In a robot's elbow, a servo motor drives a grease-filled reducer. One part joins them, and closes the reducer.

Datum: the reducer's rear face, 124 mm across.

- Reducer: bore 98 mm, free for 10 mm from the datum, where a turning carrier begins; four M5 threads on a 111 mm circle.
- Motor: 80 mm square flange, spigot 70 x 3 mm, four M5 screws on a 90 mm circle at its corners. Its face must stand 10 mm behind the datum, so that its shaft reaches the input.
- A turning sleeve, 32 mm in diameter, passes through the middle.
- Motor and reducer must be concentric, and both joints grease-tight.
- Grease is vented and drained here with the motor in place.
- The motor weighs 3.1 kg and peaks at 7.2 N·m.
- Number needed: 150 a year.

Concentricity and sealing both ask for round seats, so this is a turned disc of C45, drilled afterwards. A 9 mm deep spigot, 97.96 in diameter, centres it in the reducer and carries an O-ring groove. On the other side a 70 mm recess centres the motor, with a shallow rebate round its mouth for a second O-ring. The 40 mm bore clears the turning sleeve by 4 mm.

The disc is 10 mm thick, as the motor's position asks. Its four screws to the reducer sit 45° from the motor's, beside the flats of the square flange, where a key reaches them.

The motor's M5 threads are only 7.5 mm deep. Their drill points end about 1.5 mm above the O-ring groove, and deeper ones would leave only 0.35 mm of wall beside it. Two M5 grease ports on an 87 mm circle go right through. They open just outside the motor's flats, so the motor can stay on.

CAD program (build123d, mm):

```python
"""J3 motor flange."""

import math
from collections import namedtuple
from build123d import *

PITCH = {2.5: 0.45, 3: 0.5, 4: 0.7, 5: 0.8, 6: 1, 8: 1.25, 10: 1.5, 12: 1.75, 16: 2}
CLEARANCE = {2.5: 2.9, 3: 3.4, 4: 4.5, 5: 5.5, 6: 6.6, 8: 9, 10: 11, 12: 13.5, 16: 18}
TAP_DRILL = {2.5: 2.05, 3: 2.5, 4: 3.3, 5: 4.2, 6: 5, 8: 6.8, 10: 8.5, 12: 10.2, 16: 14}
COUNTERBORE = {3: 6.5, 4: 8, 5: 10, 6: 11, 8: 15, 10: 18, 12: 20, 16: 32}
SUNK_HEAD = {3: (6.72, 2), 4: (8.96, 2.5), 5: (11.2, 3), 6: (13.44, 4), 8: (17.92, 5)}  # ISO 10642: head, key
PLAY = 0.04
LEAD = 0.5  # lead-in chamfer
REBATE = 4
REBATE_DEPTH = 1.15
X = Vector(1, 0, 0)
Z = Vector(0, 0, 1)
Holes = namedtuple("Holes", "spots way d depth kind thread head", defaults=("plain", 0, None))


def polar(r, angle, at=(0, 0)):
    return at[0] + r * math.cos(math.radians(angle)), at[1] + r * math.sin(math.radians(angle))


def circle_of(count, d, first=0, at=(0, 0)):
    return [polar(d / 2, first + 360 * k / count, at) for k in range(count)]


Cycloidal = namedtuple("Cycloidal", "output body flange bore start flange_from flange_to length")
J3_UNIT = Cycloidal(105, 124, 145, 98, 11, 19, 39, 65)  # size 20
J3_FLANGE_BOLTS = circle_of(4, 111)
MOTOR_FLANGE_T = 10
MOTOR_FLANGE_SPIGOT = 9
J3_GREASE_PORTS = circle_of(2, 87, 90)
Servo = namedtuple("Servo", "square length spigot rise shaft reach circle screw flange key end")
ELBOW_SERVO = Servo(80, 140, 70, 3, 19, 35, 90, 5, 10, 6, 6)  # J3
WRIST_SERVO = Servo(40, 105, 30, 2.5, 8, 25, 46, 4, 5, 3, 3)  # J5 and J6


def on_z(z, spots):
    return [Vector(u, v, z) for u, v in spots]


def facing(at, way):
    """The place of a round part whose own +z points along way; its own y stays upright where it can."""
    way = Vector(way)
    return Plane(at, x_dir=X if abs(way.Z) > 0.99 else Z.cross(way), z_dir=way).location


def chamfered(profile):
    """Corners (d, z) of a turned section; a third number breaks that corner by a chamfer."""
    out = []
    for before, corner, after in zip(profile[-1:] + profile[:-1], profile, profile[1:] + profile[:1]):
        here = Vector(corner[0] / 2, corner[1])
        steps = [(Vector(p[0] / 2, p[1]) - here).normalized() * corner[2] for p in (before, after)] if len(corner) > 2 else [Vector()]
        out += [(2 * (here + s).X, (here + s).Y) for s in steps]
    return out


def half_section(profile, plane=Plane.XZ):
    return plane * Face(Wire.make_polygon([(d / 2, z) for d, z in chamfered(profile)]))


def spun(profile, place=Location()):
    return place * Solid.revolve(half_section(profile), 360, Axis.Z)


def passing(spots, way, size, depth, sink=None):
    """Clearance holes for screws; sink is the depth of a counterbore, or "cone" for a countersink."""
    head = None if sink is None else (SUNK_HEAD[size][0], "cone") if sink == "cone" else (COUNTERBORE[size], sink)
    return Holes(spots, way, CLEARANCE[size], depth, "plain", size, head)


def tapped(spots, way, size, depth, through=False):
    return Holes(spots, way, size, depth, "tapped through" if through else "tapped", size)


def drilled_depth(holes):
    """To where the drill's full diameter goes in a blind hole."""
    return holes.depth + (3 * PITCH[holes.thread] if holes.kind == "tapped" else 1.5 if holes.kind == "reamed" else 0)


def pilot_drill(holes):
    return TAP_DRILL[holes.thread] if "tapped" in holes.kind else round(holes.d - (0.25 if holes.d > 13 else 0.2), 2) if "reamed" in holes.kind else holes.d


def hole_profile(holes):
    d, core, deep = holes.d, pilot_drill(holes), drilled_depth(holes)
    mouth = [(0, -0.5), (d, -0.5)]
    if holes.head:
        wide, sink = holes.head
        mouth = [(0, -4), (wide, -4)] + ([(wide, 0), (d, (wide - d) / 2)] if sink == "cone" else [(wide, sink), (d, sink)])
    if holes.kind == "blind":
        return mouth + [(d, deep), (0, deep + d / 2 * math.tan(math.radians(31)))]
    if holes.kind in ("tapped", "reamed"):
        return mouth + [(d, holes.depth), (core, holes.depth), (core, deep), (0, deep + core / 2 * math.tan(math.radians(20)))]
    return mouth + [(d, holes.depth + 0.5), (0, holes.depth + 0.5)]


def drill(*patterns):
    """Hole features in the part that is being built."""
    add([spun(hole_profile(holes), facing(spot, holes.way)) for holes in patterns for spot in holes.spots], mode=Mode.SUBTRACT)


def motor_bolts(servo, at=(0, 0), turn=0):
    return circle_of(2 if servo is WRIST_SERVO else 4, servo.circle, 45 + turn, at)


def turned(profile, *patterns):
    with BuildPart() as piece:
        revolve(half_section(profile), Axis.Z)
        if patterns:
            drill(*patterns)
    return piece.part


O_RING_GROOVE = (-4.8, -2.2, 1.55)  # from, to, depth


def motor_flange_profile(unit, servo):
    spigot, (low, high, deep) = unit.bore - PLAY, O_RING_GROOVE
    return [(40, -MOTOR_FLANGE_SPIGOT), (spigot, -MOTOR_FLANGE_SPIGOT, LEAD), (spigot, low), (unit.bore - 2 * deep, low), (unit.bore - 2 * deep, high), (spigot, high), (spigot, 0),
            (unit.body - 1, 0), (unit.body - 1, MOTOR_FLANGE_T, LEAD), (servo.spigot + REBATE, MOTOR_FLANGE_T), (servo.spigot + REBATE, MOTOR_FLANGE_T - REBATE_DEPTH),
            (servo.spigot, MOTOR_FLANGE_T - REBATE_DEPTH, LEAD), (servo.spigot, MOTOR_FLANGE_T - 4), (40, MOTOR_FLANGE_T - 4)]


J3_FLANGE_HOLES = [passing(on_z(MOTOR_FLANGE_T, J3_FLANGE_BOLTS), -Z, 5, MOTOR_FLANGE_T), tapped(on_z(MOTOR_FLANGE_T, motor_bolts(ELBOW_SERVO)), -Z, 5, 7.5),
                   tapped(on_z(MOTOR_FLANGE_T, J3_GREASE_PORTS), -Z, 5, MOTOR_FLANGE_T + MOTOR_FLANGE_SPIGOT, through=True)]

result = turned(motor_flange_profile(J3_UNIT, ELBOW_SERVO), *J3_FLANGE_HOLES)
```
